This part covers a stack of two splice trays, each 7 mm high, and holds the stack shut. Its datum is the middle of the upper tray's rim. The trays are 163 x 100 with shaped corners. At the rear, hinge clips 7 wide, 52.5 either side and 52 back, take 3.5 square pins at rim height, with corners rounded to 4 across. At the front, the lower tray's wall is 50 ahead and has an opening 8 wide whose upper edge is 9.7 below the rim. The upper tray has the same opening 7 higher, its upper edge 2.7 below the rim; only its hinge's click and its weight hold that tray down once the lid is lifted. One finger must open it, without a tool, many times over. Loose pigtails run above, from ports whose axis is 2.5 over the rim. One for each panel makes 3,000 a year.

A flat ABS plate of 1.5 follows the trays' outline and stays 1 below the ports' axis. Two ribbed knuckles carry the square pins, which point outward into the clips.

The catch is a tongue 14 wide, 1.2 thick and 13 long that hangs in front of both trays. Its barb, 10.5 down, hooks into the lower tray, so one catch holds lid and upper tray together. To let go, it bends by about 1 mm: a strain of 1.5 x 1.2 x 1 / 10.5² = 1.6 %, close to what ABS stands in repeated short bends, so its life is to be tested.

The barb is ramped both ways. The upper face is steep enough to hold, yet yields when the lid is lifted by the lip, which stands 3 beyond the catch for a finger. Pressing down snaps it shut.

As drawn, one finger does not open the lid alone: about 7 up, the barb hooks again under the closed upper edge of the upper tray's opening and takes that tray along. This opening must run out through the rim. The trays' designer is therefore asked, before the lid is made, to cut away the 2.7 of wall above this opening, 8 wide, in the upper tray only, so that the barb, 5 wide, passes out through the rim. The lower tray keeps its edge, so the two trays are not interchangeable.

A window in the plate above the barb lets a blade of the mould form it, so no slide is needed.

The model, in FreeCAD:

```python
"""Tray lid. Origin: the middle of its underside."""

from math import radians, tan

import FreeCAD as App
import Part
from FreeCAD import Vector

SIDES = (-1, 1)
DRAFT = 1
SHUT_OFF = 3
TRAY_L = 163
TRAY_W = 100
WALL = 1.5
WING_X, WING_Y, WING_ROOT = 77, 45.5, (72.5, 29)
BULGE_X, BULGE_R = (41, 57), 30
HINGE_X, HINGE_Y, HINGE_PLAY = 52.5, 52, 0.25
PIN_AF, PIN_D, PIN_L = 3.5, 4, 3.6
LUG_R = 2.5
KNUCKLE_W = 2.5
KNUCKLE_RIB = (10, 2)
CLIP_W = 7
CATCH_W, CATCH_T, CATCH_L, CATCH_GAP, CATCH_LIP = 14, 1.2, 13, 0.2, 3  # the lip for a finger
BARB_W, BARB, BARB_Z, BARB_LAND, BARB_RISE = 5, 1.2, 10.5, 0.4, 0.9  # ramped both ways; it holds the stack shut


def upright_edges(shape):
    """Edges that run along z."""
    return [e for e in shape.Edges if abs(e.tangentAt(e.FirstParameter).z) > 0.99]


def tray_plate():
    """Outline of tray and lid: round ends, four corner wings, long sides that bulge."""
    corners = [(0, TRAY_W / 2), (BULGE_X[0], TRAY_W / 2), (BULGE_X[1], WING_Y), (WING_X, WING_Y), (WING_X, WING_ROOT[1]), WING_ROOT]
    back = [Vector(px, py, 0) for px, py in corners]
    front = [Vector(px, -py, 0) for px, py in reversed(corners)]
    end = Part.Arc(back[-1], Vector(TRAY_L / 2, 0, 0), front[0]).toShape()
    outline = Part.Wire(Part.makePolygon(back).Edges + [end] + Part.makePolygon(front + [back[0]]).Edges)
    half = Part.Face(outline).extrude(Vector(0, 0, WALL))
    bulge = [e for e in upright_edges(half) if BULGE_X[0] - 1 < e.CenterOfMass.x < BULGE_X[1] + 1]
    half = half.makeFillet(BULGE_R, bulge)
    return half.fuse(half.mirror(Vector(0, 0, 0), Vector(1, 0, 0))).removeSplitter()


def hinge_pin():
    """Square with rounded corners, along +x."""
    square = Part.makeBox(PIN_L, PIN_AF, PIN_AF, Vector(0, -PIN_AF / 2, -PIN_AF / 2))
    return square.common(Part.makeCylinder(PIN_D / 2, PIN_L, Vector(0, 0, 0), Vector(1, 0, 0)))


def barb_window():
    """Opening in the lid over the catch's barb: drafted along the catch, sloped to shut off on its other sides."""
    height = BARB_Z + WALL
    lean, slope = height * tan(radians(DRAFT / 2)), height * tan(radians(SHUT_OFF))
    w, d = BARB_W + CATCH_GAP, BARB + CATCH_GAP
    y = -TRAY_W / 2 - CATCH_GAP

    def rectangle(width, y1, y2, z):
        x = width / 2
        return Part.makePolygon([Vector(-x, y1, z), Vector(x, y1, z), Vector(x, y2, z), Vector(-x, y2, z), Vector(-x, y1, z)])

    bottom = rectangle(w, y, y + d, -BARB_Z)
    top = rectangle(w + 2 * slope, y - lean, y + d + slope, WALL)
    return Part.makeLoft([bottom, top], True)


y = -TRAY_W / 2 - CATCH_GAP
lip_w, lip_l = CATCH_W + 2 * WALL, 2 * (CATCH_T + CATCH_LIP)
lip = Part.makeBox(lip_w, lip_l, WALL, Vector(-lip_w / 2, y - lip_l / 2, 0))
lip = lip.makeFillet(WALL, upright_edges(lip))
lid = tray_plate().fuse(lip)

# hinge pins, which point outward from their knuckles
for s in SIDES:
    x = s * (HINGE_X - CLIP_W / 2 - HINGE_PLAY)
    start, top = Vector(0, -LUG_R, 0), Vector(0, 0, LUG_R)
    lug = Part.Arc(start, Vector(0, 0, -LUG_R), top).toShape()
    rib = Part.makePolygon([
        top,
        Vector(0, -LUG_R, LUG_R),
        Vector(0, -KNUCKLE_RIB[0], KNUCKLE_RIB[1]),
        Vector(0, -KNUCKLE_RIB[0], 0),
        start,
    ])
    knuckle = Part.Face(Part.Wire([lug] + rib.Edges)).extrude(Vector(-s * KNUCKLE_W, 0, 0))
    knuckle.translate(Vector(x, HINGE_Y, 0))
    pin = hinge_pin()
    pin.rotate(Vector(0, 0, 0), Vector(0, 0, 1), 90 - 90 * s)
    pin.translate(Vector(x, HINGE_Y, 0))
    lid = lid.fuse(knuckle).fuse(pin)

# catch
inset = CATCH_L * tan(radians(DRAFT / 2))
catch = Part.makeWedge(
    -CATCH_W / 2, 0, -CATCH_T / 2, -CATCH_T / 2 + inset, -CATCH_W / 2 + inset,
    CATCH_W / 2, CATCH_L, CATCH_T / 2, CATCH_T / 2 - inset, CATCH_W / 2 - inset,
)
catch.rotate(Vector(0, 0, 0), Vector(1, 0, 0), -90)  # narrows downward
catch.translate(Vector(0, y - CATCH_T / 2, 0))
profile = [
    (-CATCH_T / 2, BARB_RISE * (1 + CATCH_T / 2 / BARB)),
    (-CATCH_T / 2, BARB_Z - CATCH_L),
    (BARB, -BARB_LAND),
    (BARB, 0),
]
points = [Vector(-BARB_W / 2, y + py, pz - BARB_Z) for py, pz in profile]
barb = Part.Face(Part.makePolygon(points + [points[0]])).extrude(Vector(BARB_W, 0, 0))
lid = lid.fuse(catch).removeSplitter()
lid = lid.cut(barb_window())  # lets the mould reach the barb
lid = lid.fuse(barb).removeSplitter()

result = lid
Part.show(result)
```
